A robot's upper arm has two side plates, 4 mm thick and 64 mm deep, with 160 mm between them. The shoulder's gear pushes on one plate while its motor pushes back on the other. At peak one is turned by 150 N m and the other by 43 N m the opposite way, both about the shoulder's axis, which runs square across the plates.

Your part joins the plates so that they share the load and the arm doesn't twist. Its middle is 166 mm from the shoulder's axis; the motor's case ends at 94.5 mm, and beyond 260 mm the space must stay free. The folded forearm slopes down between the plates: its underside is 25.9 mm above their middle at 216 mm, and 19.1 mm at 260 mm. Two cables, 5 and 6 mm thick, come along the top at 22 mm to either side of the middle. They need clamping there, with the clamps' screws 9 mm nearer the middle, and must then get down through the part. A third, 6 mm thick, runs from the motor through the part toward the elbow. The arm lifts it, so mass matters. Five a year.

For both plates to carry half of the 107 N m net, the web must pass 97 N m from one to the other. I size it as if all of that were torsion. A closed section is far stiffer in torsion than a flat plate or a channel, so I take 6061 rectangular tube, 100 × 50 × 6 mm, sawn to 160 mm. Its far top edge clears the folded forearm by only 0.9 mm, so it can't be a larger one.

Most of each wall can go, provided what remains is triangles. The milled windows leave one 9 mm diagonal in each wide wall and a V of 5 mm struts in each narrow one, with 3.5 mm corner radii. The cables drop through the same windows.

Each end face has ten M3 threads, 8 mm deep, in two rows 44 mm apart. Under 97 N m the outermost screw carries 97,000 × 45.7 / 12,840 = 345 N. Small screws suit the 6 mm wall, and spreading them over 80 mm keeps that load low.

Two more M3 threads in the top edge bar hold the cable clamps.

The model, in CadQuery:

```python
"""Link web."""

from math import hypot
import cadquery as cq

PITCH = {2.5: 0.45, 3: 0.5, 4: 0.7, 5: 0.8, 6: 1.0}
CLAMP_TAB = 9
LINK_Y = 80
WEB_L = 100
WEB_H = 50
WEB_T = 6
WEB_RIM = 13
WEB_HOLES = (-40, -20, 0, 20, 40)
WEB_CHORD, WEB_BRACE, WEB_STRUT, WEB_FILLET = 7, 9, 5, 3.5           # the bars that the link web's windows leave
HARNESS_Y = 22                                                        # from the middle to each of the two cables on top


def drilled(body, plane, points, d, depth):
    """Holes that open toward the plane's normal."""
    return body.cut(cq.Workplane(plane).pushPoints(points).circle(d / 2).extrude(-depth))


def tapped(body, plane, points, m, depth):
    """Blind threads, drilled three pitches deeper."""
    body = drilled(body, plane, points, m, depth)
    return drilled(body, plane, points, m - PITCH[m], depth + 3 * PITCH[m])


def rows(xs, *ys):
    """Rows of points along x, at each y to both sides of the middle."""
    return [(x, side * y) for y in ys for side in (-1, 1) for x in xs]


CLAMP_SCREWS_Y = (CLAMP_TAB - HARNESS_Y, HARNESS_Y - CLAMP_TAB)
WEB_ROW, WEB_CLAMP_X = (WEB_H - WEB_T) / 2, (WEB_CHORD - WEB_L) / 2


def web_windows(wide):
    """Three-cornered windows: they leave one diagonal in a wide wall of the link's web, and a V in a narrow one."""
    if wide:
        u, v = WEB_L / 2 - WEB_CHORD, LINK_Y - WEB_RIM
        du, dv = (WEB_BRACE / 2 * hypot(u, v) / side for side in (v, u))
        return [((s * u, s * v), (s * (du - u), s * v), (s * u, s * (dv - v))) for s in (-1, 1)]
    u, v = LINK_Y - WEB_STRUT, WEB_H / 2 - WEB_T
    du, dv = (WEB_STRUT / 2 * hypot(u, 2 * v) / side for side in (2 * v, u))
    return [((s * u, -v), (s * du, -v), (s * u, v - dv)) for s in (-1, 1)] + [((u - du, v), (du - u, v), (0, dv - v))]


def make_link_web():
    """A length of rectangular tube 100 x 50 x 6 across the upper link: it keeps the two plates from turning against each other, and so the link from twisting.
    The origin is the tube's middle, 166 mm from the shoulder's axis; x points away from the shoulder, y across the arm, z to the top."""
    part = cq.Workplane("XY").box(WEB_L, 2 * LINK_Y, WEB_H)
    part = part.cut(cq.Workplane("XY").box(WEB_L - 2 * WEB_T, 2 * LINK_Y, WEB_H - 2 * WEB_T))
    for plane, corners, wide in (("XY", "|Z", True), ("YZ", "|X", False)):
        for window in web_windows(wide):
            part = part.cut(
                cq.Workplane(plane)
                .workplane(offset=-WEB_L / 2)
                .polyline(window)
                .close()
                .extrude(WEB_L)
                .edges(corners)
                .fillet(WEB_FILLET)
            )
    for side in (-1, 1):
        end = cq.Plane(origin=(0, side * LINK_Y, 0), xDir=(1, 0, 0), normal=(0, side, 0))
        part = tapped(part, end, rows(WEB_HOLES, WEB_ROW), 3, 8)
    top = cq.Plane(origin=(0, 0, WEB_H / 2), xDir=(1, 0, 0), normal=(0, 0, 1))
    return drilled(part, top, [(WEB_CLAMP_X, y) for y in CLAMP_SCREWS_Y], 3, WEB_T)


result = make_link_web()
```
